Box cameras of up to 1.5 kg and 100 mm long will stand on this platform, on top of a multirotor. It tilts up to 35 degrees with the two bars beneath it. Count x aft from the craft's middle and y from its centreline.

- Bars: 6 mm wide, centred on y = ±25.5, from x = −67 to 19, with M3 threads in their tops at x = −47 and −8.
- A rubber pad, 102 x 56 mm, is stuck on top, centred at x = −24.
- Cameras are held from below by 1/4-20 screws. The crew slides them fore and aft for balance. Because of a socket behind, a camera's screw may come no further aft than x = −8.
- Aft of x = −42, a 2 mm strut rises past each side as the deck tilts, from y = 28.5 outward.

A pull-out presses the camera down with 45 N. Grams count. 200 a year.

A flat plate on two bars is enough, routed from 3 mm phenolic laminate. If the 45 N sat on the centreline, across the 45 mm between the bars, the moment would be 0.51 N m. The net section there, 51 mm long after the camera openings, sees 6.6 MPa. The laminate bears about 100.

The plate runs from x = −78 to 28 and so carries the whole pad. Forward it is 74 mm wide. Aft of x = −42 it narrows to 56.4, which leaves the struts 0.3 mm on each side.

A slot 42 mm long and 6.6 wide lets a camera screw slide between x = −43.7 and −8.3, just within the aft limit. Two 6.6 mm holes further forward, at −65 and −55, take other cameras or a second screw.

The narrowing costs something: only 1.1 mm of laminate remains outside the rear bar screws, so those must not be overtightened.

The part in FreeCAD (millimetres):

```python
"""Camera deck."""

import FreeCAD as App
import Part
from FreeCAD import Vector

PLATE = 3
M3_CLEAR = 3.2
WASHER = 0.5
BAR_T = 6
BASE_BAR_Y = 19
DECK_BAR_Y = BASE_BAR_Y + BAR_T + WASHER
DECK_BAR_SCREWS = (-47, -8)
TABLE_HALF = [(-78, 0), (-78, 37), (-42, 37), (-42, 28.2), (28, 28.2), (28, 0)]
TABLE_HOLES, TRIPOD_D = (-65, -55), 6.6      # 1/4-20 camera screws
TABLE_SLOT = (-26, 42)                       # ends where a camera 100 long still tilts fully
SIDES = (-1, 1)


def across_y(half):
    """A whole outline from its half at +y."""
    return half + [(x, -y) for x, y in reversed(half) if y]


def outline(points, radius=0):
    """A polygon plate, its corners rounded."""
    wire = Part.makePolygon([Vector(x, y, 0) for x, y in points + points[:1]])
    plate = Part.Face(wire).extrude(Vector(0, 0, PLATE))
    if radius:
        corners = [e for e in plate.Edges if e.BoundBox.ZLength > PLATE / 2]
        plate = plate.makeFillet(radius, corners)
    return plate


def table_openings():
    holes = [Part.makeCylinder(TRIPOD_D / 2, PLATE, Vector(x, 0, 0)) for x in TABLE_HOLES]
    x, length = TABLE_SLOT
    r = TRIPOD_D / 2
    x0, x1 = x - length / 2, x + length / 2
    slot = Part.Wire([
        Part.LineSegment(Vector(x0 + r, -r, 0), Vector(x1 - r, -r, 0)).toShape(),
        Part.Arc(Vector(x1 - r, -r, 0), Vector(x1, 0, 0), Vector(x1 - r, r, 0)).toShape(),
        Part.LineSegment(Vector(x1 - r, r, 0), Vector(x0 + r, r, 0)).toShape(),
        Part.Arc(Vector(x0 + r, r, 0), Vector(x0, 0, 0), Vector(x0 + r, -r, 0)).toShape(),
    ])
    return holes + [Part.Face(slot).extrude(Vector(0, 0, PLATE))]


part = outline(across_y(TABLE_HALF[1:-1]), 2)
screws = [Part.makeCylinder(M3_CLEAR / 2, PLATE, Vector(x, s * DECK_BAR_Y, 0))
          for x in DECK_BAR_SCREWS for s in SIDES]
for tool in table_openings() + screws:
    part = part.cut(tool)

result = part
Part.show(result)
```
